- Hot tool that seals cover film to carrier tape along the rear edge of the pockets. Datum: the inner top edge of the steel anvil beneath, with the tool pressed down.
- Pockets and parts begin right at that edge. The film starts 0.45 mm behind it; the index holes lie further back and should stay cool.
- Heater block, up to 200 °C: its upright face is 8 mm behind the edge, 49 mm long, from 6.2 to 34.2 mm above the anvil. It has two M3 threads 42 mm apart, 18.7 mm up.
- Force: 20 N, for 0.3 s a stroke. The tool then lifts about 3 mm at its middle.
- Tape advances up to 40 mm between strokes, and the seam must have no gaps.
- 3,000 × 8 × 250 = 6 million strokes a year; brushed clean with brass while warm.
- 120 a year.

Only a narrow strip is free for the seam, between the film's edge and the pockets. The land is therefore 0.4 mm wide and ends exactly above the anvil's edge. It is 54 mm long, so seams at 40 mm pitch overlap by 14 mm. The pressure is 20 / (0.4 × 54) = 0.9 MPa; whether that gives the right peel force must be tested.

A 3.5 mm plate lies flat on the heater block and takes up its heat. From its foot a toe reaches forward to the seam, 8 mm from the block. Behind the land the underside rises at 30° from upright to 3.7 mm, which keeps hot metal off the index holes. The toe's inner corners are rounded to suit the cutters.

Two countersunk M3 screws hold the blade, so it comes off easily for cleaning.

O1 tool steel is milled soft, then hardened, and tempered at 230 °C so that the block's 200 °C does not soften it further. Hardening warps it a little, so the back and the land are ground flat and to size afterwards; otherwise the seam would have gaps. The narrow land has to keep its width through millions of strokes and regular brushing, which soft steel would not do.

The part in build123d (millimetres):

```python
"""Rear blade, pressed down. The origin lies 14.5 behind and 24.2 above the anvil's inner top edge, midway along the blade; z is up, and +y points to the pockets."""

from math import acos, radians, sin, tan
from typing import NamedTuple
from build123d import *

PX = (1, 0, 0)
PY = (0, 1, 0)
NY = (0, -1, 0)
CUT = Mode.SUBTRACT
HOME = Location()
SIDES = (-1, 1)  # rear (fixed rail), front (moving rail)
SUNK = "ISO10642"
CLEAR = {3: 3.4, 4: 4.5, 5: 5.5, 6: 6.6}
COUNTERBORE = {3: 6, 4: 8, 5: 10, 6: 11}


def seat(at, way, across=None):
    """A frame at a point, with its z along way."""
    return Plane(at, x_dir=across or (PY if abs(way[0]) > 0.999 else Vector(PX) - Vector(way) * way[0]), z_dir=way).location


class Screws(NamedTuple):
    """A set of like screws. Each seat lies under a head, with its z pointing away from the work."""
    kind: str
    d: int
    length: int
    seats: list

    def on(self, *frames):
        return self._replace(seats=[f * s for f in frames for s in self.seats])

    def pair(self, frames):
        rear = [seat((s.position.X, -s.position.Y, s.position.Z), ((w := s.z_axis.direction).X, -w.Y, w.Z)) for s in self.seats]
        return self._replace(seats=[frames[0] * s for s in rear] + [frames[1] * s for s in self.seats])

    def side(self, k):
        half = len(self.seats) // 2
        return self._replace(seats=self.seats[k * half:(k + 1) * half])


def screws(kind, d, length, way, *points):
    return Screws(kind, d, length, [seat(p, way) for p in points])


RAIL_TOP = 155
TAPE_W = 72
TAPE_PLAY = 0.4
TAPE_SLOT = 1.2
REAR_LEDGE, WIDE_LEDGE = 3.25, 4.75  # the largest pockets of each width hang between the rails' faces
RAIL_GAP = TAPE_W + TAPE_PLAY - REAR_LEDGE - WIDE_LEDGE
RAIL_FACE = (0, RAIL_GAP)
HEAD_AT = [Pos(307, -12.5, RAIL_TOP), Pos(311, 79.5, RAIL_TOP)]
PIVOT_Z, HEAD_LIFT = 23, 2.5
LEVER_AT = [h * Pos(0, 0, PIVOT_Z) * Rot(0, HEAD_LIFT, 0) for h in HEAD_AT]
LEVER_HALF = 10
SHOE_X = -77
SHOE_Y = (2, 6)
SHOE_HALF = 6.5
SHOE_ENDS = (-24.5, 24.5)
SHOE_EYE_X = (-2.5, 0)
SHOE_AT = [f * Pos(SHOE_X - x, s * y, 0) for f, s, x, y in zip(LEVER_AT, SIDES, SHOE_EYE_X, SHOE_Y)]
BLADE_T, BLADE_LAND = 3.5, 0.4
BLADE_REACH = [abs(f.position.Y - face) - SHOE_HALF for f, face in zip(SHOE_AT, RAIL_FACE)]  # each land comes down along its anvil's edge, beside the pockets of any width
LAND_Z, BLADE_LIP, BLADE_BEVEL, BLADE_ROOT, LIP_ROOT_D = -PIVOT_Z - TAPE_SLOT, 3.7, 30, 0.762, 3.175
BLADE_SCREWS = screws(SUNK, 3, 10, NY, *[(x, -SHOE_HALF - BLADE_T, -5.5) for x in (-21, 21)])


def profile(plane, corners):
    """A closed sketch through corners (u, v) or (u, v, radius)."""
    points, runs = [Vector(c[0], c[1]) for c in corners], []
    for k, (p, corner) in enumerate(zip(points, corners)):
        if len(corner) == 2:
            runs.append((p, None, p))
            continue
        a, b = (points[k - 1] - p).normalized(), (points[(k + 1) % len(points)] - p).normalized()
        half, r = acos(a.dot(b)) / 2, corner[2]
        runs.append((p + a * (r / tan(half)), p + (a + b).normalized() * (r / sin(half) - r), p + b * (r / tan(half))))
    with BuildSketch(plane) as sketch:
        with BuildLine():
            for (start, middle, end), following in zip(runs, runs[1:] + runs[:1]):
                if middle is not None:
                    ThreePointArc(start, middle, end)
                if (following[0] - end).length > 1e-6:
                    Line(end, following[0])
        make_face()
    return sketch.sketch


def prism(axis, corners, span, mode=Mode.ADD):
    """A profile extruded along "x" (corners in y, z), "y" (x, z) or "z" (x, y)."""
    low, high = sorted(span)
    plane = {"x": Plane.YZ.offset(low), "y": Plane.XZ.offset(-high), "z": Plane.XY.offset(low)}[axis]
    extrude(profile(plane, corners), amount=high - low, dir=plane.z_dir, mode=mode)


def boss(d, span, *places, mode=Mode.ADD):
    with Locations(*[p * Pos(0, 0, sum(span) / 2) for p in places or [HOME]]):
        Cylinder(d / 2, abs(span[1] - span[0]), mode=mode)


def bore(d, span, *places):
    boss(d, span, *places, mode=CUT)


def clearance(s, grip, sunk=0):
    """Clearance holes, grip deep under the heads; sunk is the depth of a counterbore."""
    bore(CLEAR[s.d], (-grip, 0), *s.seats)
    if sunk:
        bore(COUNTERBORE[s.d], (0, sunk), *s.seats)
    if s.kind == SUNK:
        with Locations(*s.seats):
            Cone(s.d / 2, 1.12 * s.d, 0.62 * s.d, align=(Align.CENTER, Align.CENTER, Align.MAX), mode=CUT)


k = 0

reach, heel = BLADE_REACH[k], LAND_Z + BLADE_LIP
section = [(0, LEVER_HALF), (BLADE_T, LEVER_HALF), (BLADE_T, LAND_Z + 7, BLADE_ROOT), (reach, LAND_Z + 7), (reach, LAND_Z), (reach - BLADE_LAND, LAND_Z),
           (reach - BLADE_LAND - BLADE_LIP * tan(radians(BLADE_BEVEL)), heel, LIP_ROOT_D / 2), (0, heel)]
with BuildPart() as part:
    prism("x", [(-SHOE_HALF - w, *rest) for w, *rest in section], (SHOE_ENDS[0] - 2.5, SHOE_ENDS[1] + 2.5))
    clearance(BLADE_SCREWS, BLADE_T)
    if k == 0:
        mirror(about=Plane.XZ, mode=Mode.REPLACE)

result = part.part
```
